- Bottom of the chassis of a two-wheeled balancing robot. Datum: middle of its top face, x across, y to the rear.
- Two side plates, 12 mm thick, stand on it at x ±238, each with M6 threads at y ±54 and seats for 5 mm dowels at y ±34.
- Four support legs lie on it at x ±190, two forward and two rearward, with M8 threads 34 and 70 from the x axis. In a crash one leg's end is pushed up with 1,250 N, 218 from that axis.
- Two motor drives: M4 at (±44, 61) and (±140, 61). Motion sensor: M3 at (-17, -17) and (17, 17).
- A circuit board on M3 pillars at (±45, 85) and (±45, 131). Beside it, six resistors of about 10 W each need cooling, with M3 screws at x ±62, y 96, 108 and 120.
- Beyond x ±215 the outer shell allows y ±76.
- Hands can reach its edges. 10 a year.

Everything mounts on one flat face, so this is a laser-cut plate of 6061-T6 with no bends.

The crash load sets the thickness. The leg twists the strip between itself and the side plate, which is 140 wide: 3 x 1,250 x 218 / (140 x 8²) = 91 MPa in shear. At 6 mm it would be 162, above the roughly 140 this alloy takes, so I use 8.

The plate is 487 wide. Its ends narrow to y ±70 to stay inside the shell, and it widens to ±82 further in, which puts metal round the outer leg bolts. A tail 140 wide runs back to y 138; it carries the board and spreads the resistors' heat into the plate.

Small holes and those near an edge are drilled after cutting. The dowel holes are reamed 0.02 under 5 mm, so the dowels press in here and place the side plates. Outline corners have a 4 mm radius, and the edges are broken on both sides for the hands that reach them.

The part in CadQuery (millimetres):

```python
"""Floor plate. The origin is the middle of its underside; the brief's datum, the top face, lies at z = 8."""

import cadquery as cq

CLEAR = {3: 3.4, 4: 4.5, 5: 5.5, 6: 6.6, 8: 9.0}
DOWEL_D = 5
DOWEL_FIT = -0.02
FLOOR_T = 8
SIDE_X, SIDE_T, SIDE_HALF = 232, 12, 70
PLATE_X, PLATE_Y, FLOOR_FRONT = SIDE_X + SIDE_T - 0.5, 82, 64
EDGE_SCREW_Y = 54
DOWEL_Y = 34
LEG_X = 190
LEG_BOLTS_Y = (34, 70)
DRIVE_AT = (92, 61)
DRIVE_HOLES = [(-48, 0), (48, 0)]
IMU_HOLES = [(-17, -17), (17, 17)]
BRAKING_BOARD_Y = 108
BRAKING_BOARD_HOLES = [(x, y) for x in (-45, 45) for y in (-23, 23)]
FLOOR_TAIL = (70, 138)  # half width, depth: it carries the braking board, and cools the winding resistors beside it
WINDING_RESISTOR_X, WINDING_RESISTOR_PITCH = 62, 12
BOTH = (1, -1)
CORNERS = [(x, y) for y in (-1, 1) for x in BOTH]


def moved(points, by):
    return [(x + by[0], y + by[1]) for x, y in points]


def quartered(points):
    """A closed outline from its first quadrant."""
    half = points + [(-x, y) for x, y in reversed(points)]
    return half + [(-x, -y) for x, y in half]


SIDE_MID_X = SIDE_X + SIDE_T / 2
EDGE_SCREWS = [(x * SIDE_MID_X, y * EDGE_SCREW_Y) for x, y in CORNERS]
DOWELS = [(x * SIDE_MID_X, y * DOWEL_Y) for x, y in CORNERS]
LEG_BOLTS = [(x * LEG_X, y * at) for x, y in CORNERS for at in LEG_BOLTS_Y]
DRIVE_SCREWS = [point for side in BOTH for point in moved(DRIVE_HOLES, (side * DRIVE_AT[0], DRIVE_AT[1]))]
BRAKING_BOARD_SCREWS = moved(BRAKING_BOARD_HOLES, (0, BRAKING_BOARD_Y))
WINDING_TABS = [(side * WINDING_RESISTOR_X, k * WINDING_RESISTOR_PITCH) for side in BOTH for k in (1, 0, -1)]
WINDING_SCREWS = moved(WINDING_TABS, (0, BRAKING_BOARD_Y))
PLATE_END = [(PLATE_X, SIDE_HALF), (218, SIDE_HALF), (206, PLATE_Y)]

outline, (half, depth) = quartered(PLATE_END), FLOOR_TAIL
rear = [(half, PLATE_Y), (half, depth), (-half, depth), (-half, PLATE_Y)]
front = [(-176, -PLATE_Y), (-156, -FLOOR_FRONT), (156, -FLOOR_FRONT), (176, -PLATE_Y)]
plate = (
    cq.Workplane("XY")
    .polyline(outline[:3] + rear + outline[3:9] + front + outline[9:])
    .close()
    .extrude(FLOOR_T)
    .edges("|Z")
    .fillet(4)
)
for places, diameter in ((EDGE_SCREWS, CLEAR[6]), (DOWELS, DOWEL_D + DOWEL_FIT), (LEG_BOLTS, CLEAR[8]), (DRIVE_SCREWS, CLEAR[4]), (IMU_HOLES, CLEAR[3]),
                         (BRAKING_BOARD_SCREWS + WINDING_SCREWS, 3)):
    plate = plate.faces(">Z").workplane(origin=(0, 0, FLOOR_T)).pushPoints(places).hole(diameter)

result = plate
```
